A plastic motor cover of about half a kilogram has to hang on the side of a robot's elbow, and this part joins the two, 20 times a year, among sparks and knocks of some 50 N. With y and z measured from the elbow's axis, housing and cover both end flush at x = 80: the housing has M6 threads at (-148, -86) and (-92, -88), and the cover has bosses for 4.2 mm tapping screws at (-124, 55), (-128, -30) and (-190, -38). An 18 mm stop pin comes out of the housing at (-106, -54) and must pass freely, a drive's flange fills a radius of 92.5 mm round the axis, and parts of the upper arm sweep past at x = 113.

Both faces are flush, so a flat plate does the job. I cut it by laser from 6 mm aluminium, which is light on the arm, and drill the screw holes in a jig.

The outline is a rough triangle round the five screws and the pin. Its nearest point lies 101 mm from the elbow's axis, 9 mm clear of the drive's flange. A 25 mm port leaves 3.5 mm all round the stop pin.

The plate stands up from its two M6 at the foot, so the top screw is the soft place. There 50 N on a lever of 142 mm bends a strip 90 x 6 mm by about 0.4 mm. The plate narrows upward, but low down, where it bends most, it is over 100 mm wide, so the taper adds nothing. Such a bend is harmless to a cover. The M6 heads end at x = 92, which leaves 21 mm to the passing arm.

The model, in build123d:

```python
"""Elbow side plate, drawn flat: its x and y are the brief's y and z from the elbow's axis, and its z = 0 lies on the housing's face at x = 80."""

import functools
import math
from collections import namedtuple
from build123d import *

LEAD_IN = 0.5
SEAL_LEAD_IN = (1.5, 2.6)  # out and deep: the chamfer of a sealed seat, which this plate doesn't have
PITCH = {3: 0.5, 4: 0.7, 5: 0.8, 6: 1, 8: 1.25, 10: 1.5, 12: 1.75, 16: 2}
CLEAR = {3: 3.4, 4: 4.5, 5: 5.5, 6: 6.6, 8: 9, 10: 11, 12: 13.5, 16: 17.5}
PORT_D = 25
SIDE_PLATE, SIDE_PLATE_T = [(-112, 86, 6), (-126, 86, 6), (-214, -44, 8), (-160, -98, 8), (-82, -98, 8), (-82, -76, 8), (-86, -15, -20)], 6
SIDE_PLATE_SCREWS, COVER_SCREWS, SIDE_PORT = [(-148, -86), (-92, -88)], [(-124, 55), (-128, -30), (-190, -38)], (-106, -54)
WAYS = {"+X": Vector(1, 0, 0), "-X": Vector(-1, 0, 0), "+Y": Vector(0, 1, 0), "-Y": Vector(0, -1, 0), "+Z": Vector(0, 0, 1), "-Z": Vector(0, 0, -1)}
Cut = namedtuple("Cut", "kind way level d depth spots")


def point(way, level, spot=(0, 0)):
    u, v = spot
    return Vector({"X": (level, u, v), "Y": (u, level, v), "Z": (u, v, level)}[way[1]])


def facing(way, level=0, spot=(0, 0), toward=(1, 0)):
    """The plane at that spot which looks along way."""
    return Plane(origin=point(way, level, spot), x_dir=point(way, 0, toward), z_dir=WAYS[way])


def across(axis, level=0):
    """The sketch plane square to an axis whose coordinates are those of spots."""
    return facing({"X": "+X", "Y": "-Y", "Z": "+Z"}[axis], level)


def shifted(spots, by):
    return [(s[0] + by[0], s[1] + by[1], *s[2:]) for s in spots]


def polar(r, degrees):
    return r * math.cos(math.radians(degrees)), r * math.sin(math.radians(degrees))


def bearing_of(spot):
    return math.degrees(math.atan2(spot[1], spot[0]))


def oblong(w, h, r, centre=(0, 0)):
    return shifted([(a * (w / 2 - r), b * (h / 2 - r), r) for a, b in ((-1, -1), (1, -1), (1, 1), (-1, 1))], centre)


def tangents(circles, grow=0):
    """For each corner of an outline: where it begins, its middle, where it ends, its centre and its radius."""
    circles = [(u, v, r + grow) for u, v, r in circles]
    out = [bearing_of((b[0] - a[0], b[1] - a[1])) - math.degrees(math.acos((a[2] - b[2]) / math.dist(a[:2], b[:2]))) for a, b in zip(circles, circles[1:] + circles[:1])]
    corners = []
    for k, (u, v, r) in enumerate(circles):
        sweep = (out[k] - out[k - 1]) % 360 - 360 * (r < 0)
        corners.append((*shifted([polar(r, out[k - 1] + sweep * f) for f in (0, 0.5, 1)], (u, v)), (u, v), r))
    return corners


def outline(circles, axis="Z", level=0, grow=0):
    with BuildSketch(across(axis, level)) as sketch:
        if len(circles) == 1:
            with Locations(circles[0][:2]):
                Circle(circles[0][2] + grow)
        else:
            corners = tangents(circles, grow)
            with BuildLine():
                for k, corner in enumerate(corners):
                    Line(corners[k - 1][2], corner[0])
                    ThreePointArc(*corner[:3])
            make_face()
    return sketch.sketch


def polygon(points, axis="Z", level=0):
    with BuildSketch(across(axis, level)) as sketch:
        with BuildLine():
            Polyline(*points, close=True)
        make_face()
    return sketch.sketch


def prism(circles, axis, start, end, grow=0, mode=Mode.ADD):
    extrude(outline(circles, axis, start, grow), end - start, dir=WAYS["+" + axis], mode=mode)


def rod(d, start, end, axis="Z", spot=(0, 0), mode=Mode.ADD):
    prism([(*spot, d / 2)], axis, start, end, mode=mode)


def turned(outside, inside=None, mode=Mode.ADD):
    inside = inside or [(0, outside[0][1]), (0, outside[-1][1])]
    revolve(polygon([*outside, *inside[::-1]], "Y"), Axis.Z, mode=mode)


def pilot_hole(kind, d, depth):
    """Diameter and depth of the drilled hole under a thread or a reamed hole."""
    return (round(d - PITCH[d], 2), depth + 3 * PITCH[d]) if "tap" in kind else (d - 0.2, depth + 2)


@functools.cache
def cutter(kind, d, depth):
    with BuildPart() as tool:
        if kind == "pocket":
            prism(oblong(*d), "Z", 0, -depth)
        elif "seat" in kind:
            out, deep = SEAL_LEAD_IN if kind == "sealed seat" else (LEAD_IN, LEAD_IN)
            turned([(d / 2, -depth), (d / 2, -deep), (d / 2 + out, 0)])
        elif kind in ("blind tap", "blind ream", "jig ream"):
            core, deep = pilot_hole(kind, d, depth)
            depth = deep - 0.2 if kind == "jig ream" else depth  # in a jig the reamer goes to the bottom
            revolve(polygon([(0, -deep - core / 2 * math.tan(math.radians(20))), (core / 2, -deep), (core / 2, -depth), (d / 2, -depth), (d / 2, 0), (0, 0)], "Y"), Axis.Z)
        elif kind == "blind drill":
            turned([(d / 2, -depth), (d / 2, 0)], [(0, -depth - d / 2 * math.tan(math.radians(31))), (0, 0)])
        else:
            rod(d, 0, -depth)
    return tool.part


def machine(cuts):
    for cut in cuts:
        tool = cutter(cut.kind, cut.d, cut.depth)
        with Locations(*[facing(cut.way, cut.level, spot) for spot in cut.spots]):
            add(tool, mode=Mode.SUBTRACT)


SIDE_PLATE_CUTS = [Cut("drill", "+Z", SIDE_PLATE_T, CLEAR[6], SIDE_PLATE_T, SIDE_PLATE_SCREWS), Cut("drill", "+Z", SIDE_PLATE_T, 5, SIDE_PLATE_T, COVER_SCREWS)]

with BuildPart() as side:
    prism(SIDE_PLATE, "Z", 0, SIDE_PLATE_T)
    machine([*SIDE_PLATE_CUTS, Cut("hole", "+Z", SIDE_PLATE_T, PORT_D, SIDE_PLATE_T, [SIDE_PORT])])

result = side.part
```
